- Fixed bearing carrier at the hip of a powered exoskeleton. A leg shaft turns inside it and a rope pulley runs free on its outside.
- Datum: outer face of the frame plate, on the hip axis, outward positive.
- Frame plate: 6.35 mm thick, bore 35.2 mm, six M4 threads on a 46 mm circle.
- Shaft: two 20 × 32 × 7 bearings.
- Pulley: one 35 × 44 × 5 bearing centred at +9 mm, held against coming off. The pulley body starts at +6 mm.
- A link turns below −7.35 mm and a lever above +21.5 mm.
- Loads: 900 N of rope pull at +9 mm. The thigh pushes the shaft with 326 N at −111 mm, and this force turns with the leg.
- Indoors, dust and sweat.
- 120 a year.

The thigh's push tilts the hub by 326 × 0.111 = 36 Nm, so the shaft bearings go as far apart as the room allows: one in the plate's bore, one at the outer end, 20.35 mm between centres. The inner one then carries about 2.1 kN.

It is turned from 6061-T6 bar, then drilled. Both outer rings are pressed in, because the load turns against them. The pulley's inner ring stands still under the rope and slides on by hand.

The 54 mm flange is 2.5 mm thick. With 2.2 mm button heads on it, the screws end at 4.7 mm, clear of the pulley at 6. Rope and thigh together tilt it by at most 44 Nm, or 4 × 44 / (6 × 0.046) = 640 N on the worst screw.

A 37 mm shoulder seats the pulley bearing, and a retaining ring holds it. The ring's groove lies between the two shaft seats, where 1.9 mm of wall remains under it; over the seats the wall is only 1.5 mm before any groove.

CAD program (CadQuery, mm):

```python
"""Hip hub."""

import cadquery as cq

CLEAR = {3: 3.4, 4: 4.5, 5: 5.5, 6: 6.6}
RING_PRESS = (0.006, 0.012)
RING_SLIP = 0.012
B6804 = (20, 32, 7)
B6707 = (35, 44, 5)
ARM_T = 6.35
HUB_FLANGE, HUB_CIRCLE, HUB_TOP = (54, 2.5), 46, 21
ROPE_H = 9


def seat(d):
    """The radius of a bore that holds a bearing's outer ring (M7)."""
    return (d - RING_PRESS[1]) / 2


def sliding(d):
    """The radius of a shaft on which an inner ring goes by hand (g5)."""
    return (d - RING_SLIP) / 2


HUB_SEATS, PULLEY_SEAT = (B6804[2] - ARM_T, HUB_TOP - B6804[2]), (ROPE_H - B6707[2] / 2, ROPE_H + B6707[2] / 2)
HUB_R, HUB_GROOVE = sliding(B6707[0]), (33.8, PULLEY_SEAT[1], PULLEY_SEAT[1] + 0.7)
HUB = [
    (seat(32), -ARM_T), (HUB_R, -ARM_T), (HUB_R, 0),
    (HUB_FLANGE[0] / 2, 0), (HUB_FLANGE[0] / 2, HUB_FLANGE[1]),
    (18.5, HUB_FLANGE[1]), (18.5, PULLEY_SEAT[0]), (HUB_R, PULLEY_SEAT[0]),
    (HUB_R, HUB_TOP), (seat(32), HUB_TOP), (seat(32), HUB_SEATS[1]),
    (15, HUB_SEATS[1]), (15, HUB_SEATS[0]), (seat(32), HUB_SEATS[0]),
]

hub = (
    cq.Workplane("XZ")
    .polyline(HUB)
    .close()
    .revolve(360, (0, 0), (0, 1))
    .faces("<Z or >Z")
    .edges()
    .chamfer(0.3)
)

groove = (
    cq.Workplane("XY", origin=(0, 0, HUB_GROOVE[1]))
    .circle(37 / 2)
    .circle(HUB_GROOVE[0] / 2)
    .extrude(HUB_GROOVE[2] - HUB_GROOVE[1])
)

screws = (
    cq.Workplane("XY")
    .polarArray(HUB_CIRCLE / 2, 0, 360, 6)
    .circle(CLEAR[4] / 2)
    .extrude(HUB_FLANGE[1])
)

result = hub.cut(groove).cut(screws)
```
